This part joins a tubular infrared pyrometer to the customer's bracket. Datum is the bracket's central screw, at the bracket's face.

- The bracket has a 1/4-20 screw at the datum and M5 screws 9 mm before and behind it along the line of sight. All stand 7 mm proud.
- The case is a tube of 64 mm outside and 4.5 mm wall, lying along the line of sight. Through 4.5 mm holes in its underside, 19 mm before and behind the datum, M4 holes at least 6.6 mm deep are reached in the optical core. Clamp tube and core together.
- The tube's underside is free from 64 mm behind to 53 mm ahead. Its top may stand 85 mm above the bracket.
- People lean on the front end, 123 mm ahead, with 50 N any way, and tug the cable sideways at the tube's axis with 50 N.
- Keep dust and splashes out.
- Yearly need: 600.

One milled block of 6061, 50 x 26 mm, carries both sets of screws. Its top is a 64 mm saddle that fits the tube.

Under the tube it is 9 mm thick, so the bracket's 7 mm screws end 2 mm short of the case. The tube's axis then lies 41 mm up, and its top at 73 mm.

The M4 heads are sunk 5 mm from below. Head and washer take 4.5 mm, so they clear the bracket. Above each sink a 2.9 mm web carries the clamping force. Over the web, a seat 8 mm wide and 1.1 mm deep holds a 1.5 mm O-ring, which the curved tube squeezes by 16 to 27%.

A push down on the front tips the instrument over the block's front edge: the bracket's rear M5 takes 50 × 98 / 34 = 144 N. A push up tips it over the rear edge and puts 50 × 148 / 34 = 218 N on the bracket's front M5. Sideways, its front M5 must hold 50 × 132 / 18 = 367 N by friction, which needs about 2.5 Nm.

The part in build123d (millimetres):

```python
"""Mounting block."""

from collections import namedtuple
from build123d import *

Tapped = namedtuple("Tapped", "d pitch depth")
ON_FACE = (Align.CENTER, Align.CENTER, Align.MIN)
AXIS_Z, CASE_D = 41, 64
M4_CLEAR = 4.5
MOUNT_L = 50
MOUNT_W = 26
MOUNT_H = 11.5
MOUNT_R = 1
MOUNT_SCREWS, MOUNT_SINK_D, MOUNT_SINK = [(-19, 0), (19, 0)], 8, 5  # done up to 1.2 Nm, which their soft washers bear
MOUNT_SEAT_Z = AXIS_Z - CASE_D / 2 - 1.1  # floor of the O-ring seats under the tube
TRIPOD = Tapped(6.35, 1.27, MOUNT_H)  # 1/4-20 UNC, ISO 1222
BRACKET, BRACKET_HOLES = Tapped(5, 0.8, MOUNT_H), [(-9, 0), (9, 0)]  # M5

with BuildPart() as block:
    with BuildSketch():
        RectangleRounded(MOUNT_L, MOUNT_W, MOUNT_R)
    extrude(amount=MOUNT_H)
    with Locations((0, 0, AXIS_Z)):
        Cylinder(CASE_D / 2, MOUNT_L, rotation=(0, 90, 0), mode=Mode.SUBTRACT)
    with Locations(Rot(180, 0, 0)):
        Hole(TRIPOD.d / 2)
        with Locations(*BRACKET_HOLES):
            Hole(BRACKET.d / 2)
        with Locations(*MOUNT_SCREWS):
            CounterBoreHole(M4_CLEAR / 2, MOUNT_SINK_D / 2, MOUNT_SINK)
    with Locations((0, 0, MOUNT_SEAT_Z)), Locations(*MOUNT_SCREWS):
        Cylinder(MOUNT_SINK_D / 2, MOUNT_H, align=ON_FACE, mode=Mode.SUBTRACT)

result = block.part
```
